Inside a screen housing, one of these on each side ties the plastic front to a metal frame and carries the display. Datum: the housing's centre.
- Front: formed ABS, its inner face 9 mm ahead of the frame. Nothing may pierce it. Its side walls stand about 210 mm from the centre inside, and its lower inner corners are rounded.
- Frame: 3 mm aluminium, with four M3 × 10 screws per side from behind, 203.8 mm from the centre, at 34 and 102 mm above and below it.
- Display: 0.62 kg, 398.1 mm wide, its lower edge 111.9 mm below the centre. It needs support from below near both ends.
- The picture window's lower edge is 99.5 mm below the centre.
- The front must come off for repair. 400 a year.

Screws can't go through the front, so this rail is bonded behind it and takes them from the frame. I make it of ABS, like the front, so that both join well and expand alike.

Sheet of 9 mm fills the space between front and frame exactly. Each M3 × 10 screw then has 7 mm of thread, which lets the front come off and go on again.

The strip is 8.5 mm wide. That puts its inner edge 0.5 mm from the display's side and its outer edge 2 mm from the housing wall. At the bottom a toe, 7 mm deep, reaches 25 mm under the display, hidden below the window, and carries half of its 6 N. The toe's outer corner is cut off at 45° to clear the housing's rounded corner.

The outline is flat, so a router cuts it; a laser would melt ABS and give off hydrogen cyanide. Where the strip meets the toe, the 3 mm cutter runs 0.5 mm down into the toe, or the radius that it leaves would lift the display's corner by 0.4 mm. The screw holes are drawn at 3 mm, the size of the thread: they are drilled 2.5 mm and tapped M3. The holes go right through and are spaced evenly about the middle, so the same rail, turned over, fits the other side.

The part in CadQuery (millimetres):

```python
"""Bezel rail. Bonded behind the bezel: it takes the frame's screws, and its toe carries the display.

Drawn for the right side, seen from the front: x points outward and y upward. The origin is 203.8 mm to the right of the
housing's centre, at the same height, and in the middle of the rail's thickness.
"""

import cadquery as cq

PANEL, PANEL_UP = (398.1, 232.8, 6), 4.5  # the standard 17.3 inch module
RAIL = (8.5, 9, 230)
RAIL_PITCH = 68
RAIL_TOE = (30, 7)
RAIL_HOLES = [(k - 1.5) * RAIL_PITCH for k in range(4)]

half, ledge, (toe, depth) = RAIL[0] / 2, PANEL_UP - PANEL[1] / 2, RAIL_TOE

rail = (
    cq.Workplane("XY")
    .polyline(
        [
            (half, RAIL[2] / 2),
            (-half, RAIL[2] / 2),
            (-half, ledge),
            (-toe, ledge),
            (-toe, ledge - depth),
            (half + 1 - depth, ledge - depth),
            (half, ledge - 1),
        ]
    )
    .close()
    .extrude(RAIL[1] / 2, both=True)
    .faces(">Z")
    .workplane(origin=(0, 0, 0))
    .pushPoints([(0, y) for y in RAIL_HOLES])
    .hole(2 * 1.5)
)

result = rail
```
